This is the body of a robot gripper, between the wrist and the front frame. Heights are from the wrist face; angles are from the jaws' line of travel.

- Wrist: six M3 on a 43 mm circle at 30°, 90° and so on; a 3 mm dowel on it at 0°; cuff on a 49.5 mm outside.
- Drive unit: 46 mm across, rear face at 13 mm. On a 42 mm circle it has M2 threads at ±60° and ±120°, M2 screw heads 2 mm high at ±45° and ±135°, and a 2 mm dowel standing out 2 mm at 15°.
- Front frame: seats at 40 mm, six M2.5 on a 52 mm circle from 0°.
- Circuit board: 37 mm round, but cut back toward 0° so that it can slide 2 mm that way within the same circle, with a tab 14.2 mm wide reaching 21.5 mm out at 180°. It must come out through the wrist face.
- Its socket: 13.6 × 5.2 mm, centred at 6.7 mm, mouth 23.5 mm from the axis at 180°.
- Loads: 22.5 N·m bending at the wrist, 5 N·m drive torque.
- 800 a year, indoors.

Nearly everything here is round, so I turn it from 6061 and anodise it. A collar left at the front is milled into six bosses, 10 mm long, because the 52 mm screw circle lies outside the 49.5 mm body. Elsewhere the wall is 1.7 mm around a 46.1 mm bore.

The rear needs metal for the wrist threads, so the floor is 13 mm thick and the drive sits on it. The bending puts about 2 × 22.5 / (6 × 0.0215) = 350 N on the worst M3. A 37.4 mm hatch with a notch for the tab lets the board out and still leaves 1.3 mm between hatch and M3 threads. The socket's mouth stands 1.5 mm beyond the notch, in the window, so the board first slides 2 mm toward 0° and then comes out.

Four M2 screws pass through the floor from behind, with their heads in pockets 2.2 mm deep, just below the wrist face. Notches in the floor clear the drive's own screw heads, and a hole at 15° takes the dowel and so the torque. The window is 15.5 × 5.5 mm. Its lower edge lies 0.2 mm under the socket and backs it when the cable is bent toward the wrist.

The model, in FreeCAD:

```python
"""Housing."""

import FreeCAD as App
import Part
from FreeCAD import Vector
from math import acos, cos, degrees, hypot, radians, sin, sqrt, tan

LEAD = 0.3  # lead-in chamfer
PIN_PLAY = 0.03
PITCH = {2: 0.4, 2.5: 0.45, 3: 0.5, 4: 0.7}  # ISO coarse threads
CLEAR = {2: 2.2, 2.5: 2.7, 3: 3.4, 4: 4.5}  # ISO 273 clearance holes
SPOT_ANGLE = 118
HOUSING_D, HOUSING_L, HOUSING_BORE, HOUSING_FLOOR, HOUSING_CHAMFER = 49.5, 40, 46.1, 13, 1.5
BOSS_PCD, BOSS_D, BOSS_L, BOSS_BLEND, BOSS_COUNT, BOSS_THREAD_L = 52, 5.5, 10, 2, 6, 6
WINDOW_W, WINDOW_H, WINDOW_LOW, WINDOW_DEPTH = 15.5, 5.5, 3.9, 4.5
WINDOW_CORNER = 0.8  # the cutter's radius
WRIST_PCD, WRIST_ANGLES, WRIST_THREAD_L, WRIST_DOWEL = 43, (30, 90, 150, 210, 270, 330), 6, 3  # six M3 and a dowel hole for a humanoid's wrist, whose cuff centres on the outside
HATCH_D, HATCH_TAB_W, HATCH_TAB_X, HATCH_CORNER = 37.4, 14.8, -22, 1.6  # the board comes out through the wrist face
M2_SINK_D, M2_SINK, HEAD_NOTCH_D, HEAD_NOTCH = 4.2, 2.2, 6, 2.3  # room for the heads of the M2 screws
CASE_D = 46
CASE_PCD = 42
TIE_ANGLES, MOUNT_ANGLES, CLOCK_ANGLE = (45, 135, 225, 315), (60, 120, 240, 300), 15
DOWEL_D = 2

UP, DOWN = Vector(0, 0, 1), Vector(0, 0, -1)


def polar(r, angle):
    return Vector(r * cos(radians(angle)), r * sin(radians(angle)), 0)


def circle_of(pcd, angles):
    """Points on a pitch circle; a count gives even steps."""
    return [polar(pcd / 2, a) for a in (range(0, 360, 360 // angles) if isinstance(angles, int) else angles)]


def broken(profile):
    """A half section's corners (r, z) or (r, z, chamfer), with the chamfers cut."""
    points = []
    for k, (r, z, *chamfer_size) in enumerate(profile):
        for other in (profile[k - 1], profile[(k + 1) % len(profile)]) if chamfer_size else ():
            share = chamfer_size[0] / hypot(other[0] - r, other[1] - z)
            points.append((r + (other[0] - r) * share, z + (other[1] - z) * share))
        if not chamfer_size:
            points.append((r, z))
    return points


def half_section(profile):
    """The face that a turned piece is revolved from."""
    points = [Vector(r, 0, z) for r, z in broken(profile)]
    return Part.Face(Part.makePolygon(points + points[:1]))


def line(start, end):
    return Part.LineSegment(start, end).toShape()


def arc(start, middle, end):
    return Part.Arc(start, middle, end).toShape()


def blend(centre, r, start, end):
    """The short arc about a centre."""
    towards = (start + end) * 0.5 - centre
    return arc(start, centre + towards * (r / towards.Length), end)


def drilled(d, depth, z, points, direction=DOWN):
    """Holes that go down, or up, from the face at z."""
    return [Part.makeCylinder(d / 2, depth, Vector(p.x, p.y, z), direction) for p in points]


def tapped(d, depth, z, points, direction=DOWN):
    """Blind metric threads, and the core holes that run on beyond them."""
    return (drilled(d, depth, z, points, direction)
            + drilled(d - PITCH[d], depth + 3 * PITCH[d], z, points, direction))


def lead_in(d, z, points):
    """Countersinks the mouths of holes in the face at z."""
    depth = 2 * LEAD / tan(radians(SPOT_ANGLE / 2))
    return [Part.makeCone(d / 2 - LEAD, d / 2 + LEAD, depth, Vector(p.x, p.y, z - depth)) for p in points]


HOUSING_PROFILE = [(HATCH_D / 2, 0, LEAD), (HOUSING_D / 2, 0, HOUSING_CHAMFER), (HOUSING_D / 2, HOUSING_L),
                   (HOUSING_BORE / 2, HOUSING_L, LEAD), (HOUSING_BORE / 2, HOUSING_FLOOR), (HATCH_D / 2, HOUSING_FLOOR, LEAD)]


def boss_outline():
    """The housing's circle with the bosses blended into it."""
    housing_r, boss_r, pitch_r = HOUSING_D / 2, BOSS_D / 2, BOSS_PCD / 2
    blend_r = housing_r + BOSS_BLEND  # where the blends' centres lie
    swing = degrees(acos((blend_r**2 + pitch_r**2 - (boss_r + BOSS_BLEND)**2) / (2 * blend_r * pitch_r)))
    step = 360 / BOSS_COUNT
    share = BOSS_BLEND / (BOSS_BLEND + boss_r)
    edges = []
    for k in range(BOSS_COUNT):
        angle = k * step
        boss = polar(pitch_r, angle)
        before, after = polar(blend_r, angle - swing), polar(blend_r, angle + swing)
        boss_start = before + (boss - before) * share
        boss_end = after + (boss - after) * share
        housing_start = polar(housing_r, angle + swing)
        edges += [
            blend(before, BOSS_BLEND, polar(housing_r, angle - swing), boss_start),
            arc(boss_start, polar(pitch_r + boss_r, angle), boss_end),
            blend(after, BOSS_BLEND, boss_end, housing_start),
            arc(housing_start, polar(housing_r, angle + step / 2), polar(housing_r, angle + step - swing)),
        ]
    return Part.Face(Part.Wire(edges))


def hatch_outline():
    """The board's way in, with a notch for its tab."""
    r, c, x, y = HATCH_D / 2, HATCH_CORNER, HATCH_TAB_X, HATCH_TAB_W / 2
    blend_x = -sqrt((r + c)**2 - (y + c)**2)
    upper, lower = Vector(blend_x, y + c, 0), Vector(blend_x, -y - c, 0)
    round_start, round_end = lower * (r / (r + c)), upper * (r / (r + c))
    edges = [
        arc(round_start, Vector(r, 0, 0), round_end),
        blend(upper, c, round_end, Vector(blend_x, y, 0)),
        line(Vector(blend_x, y, 0), Vector(x + c, y, 0)),
        blend(Vector(x + c, y - c, 0), c, Vector(x + c, y, 0), Vector(x, y - c, 0)),
        line(Vector(x, y - c, 0), Vector(x, c - y, 0)),
        blend(Vector(x + c, c - y, 0), c, Vector(x, c - y, 0), Vector(x + c, -y, 0)),
        line(Vector(x + c, -y, 0), Vector(blend_x, -y, 0)),
        blend(lower, c, Vector(blend_x, -y, 0), round_start),
    ]
    return Part.Face(Part.Wire(edges))


def head_pocket(pcd, d, depth, z, angle):
    """Room for a screw's head, from z upwards: it opens into the hatch."""
    x, y = pcd / 2, d / 2
    a, b, c, e = Vector(x - d, -y, z), Vector(x, -y, z), Vector(x, y, z), Vector(x - d, y, z)
    outline = Part.Wire([line(a, b), arc(b, Vector(x + y, 0, z), c), line(c, e), line(e, a)])
    pocket = Part.Face(outline).extrude(Vector(0, 0, depth))
    return pocket.rotated(Vector(0, 0, 0), UP, angle)


def window():
    """The window's cutter, which starts clear of the outside."""
    clear = 2
    box = Part.makeBox(WINDOW_DEPTH + clear, WINDOW_W, WINDOW_H,
                       Vector(-HOUSING_D / 2 - clear, -WINDOW_W / 2, WINDOW_LOW))
    corners = [e for e in box.Edges if abs(e.Length - WINDOW_DEPTH - clear) < 0.01]
    return box.makeFillet(WINDOW_CORNER, corners)


housing = half_section(HOUSING_PROFILE).revolve(Vector(0, 0, 0), UP, 360)

bosses = boss_outline().extrude(Vector(0, 0, BOSS_L))
bosses = bosses.cut(Part.makeCylinder(HOUSING_BORE / 2 + 2 * LEAD, BOSS_L))
bosses.translate(Vector(0, 0, HOUSING_L - BOSS_L))
part = housing.fuse(bosses).removeSplitter()

cutters = [hatch_outline().extrude(Vector(0, 0, HOUSING_FLOOR)), window()]
cutters += tapped(2.5, BOSS_THREAD_L, HOUSING_L, circle_of(BOSS_PCD, BOSS_COUNT))
cutters += tapped(3, WRIST_THREAD_L, 0, circle_of(WRIST_PCD, WRIST_ANGLES), UP)
cutters += drilled(WRIST_DOWEL, HOUSING_FLOOR, 0, [Vector(WRIST_PCD / 2, 0, 0)], UP)
cutters += drilled(CLEAR[2], HOUSING_FLOOR, 0, circle_of(CASE_PCD, MOUNT_ANGLES), UP)
for angle in MOUNT_ANGLES:
    cutters.append(head_pocket(CASE_PCD, M2_SINK_D, M2_SINK, 0, angle))
for angle in TIE_ANGLES:
    cutters.append(head_pocket(CASE_D - HEAD_NOTCH_D, HEAD_NOTCH_D, HEAD_NOTCH, HOUSING_FLOOR - HEAD_NOTCH, angle))
cutters += drilled(DOWEL_D + PIN_PLAY, HOUSING_FLOOR, HOUSING_FLOOR, circle_of(CASE_PCD, [CLOCK_ANGLE]))
cutters += lead_in(DOWEL_D, HOUSING_FLOOR, circle_of(CASE_PCD, [CLOCK_ANGLE]))

for cutter in cutters:
    part = part.cut(cutter)

result = part.removeSplitter()
Part.show(result)
```
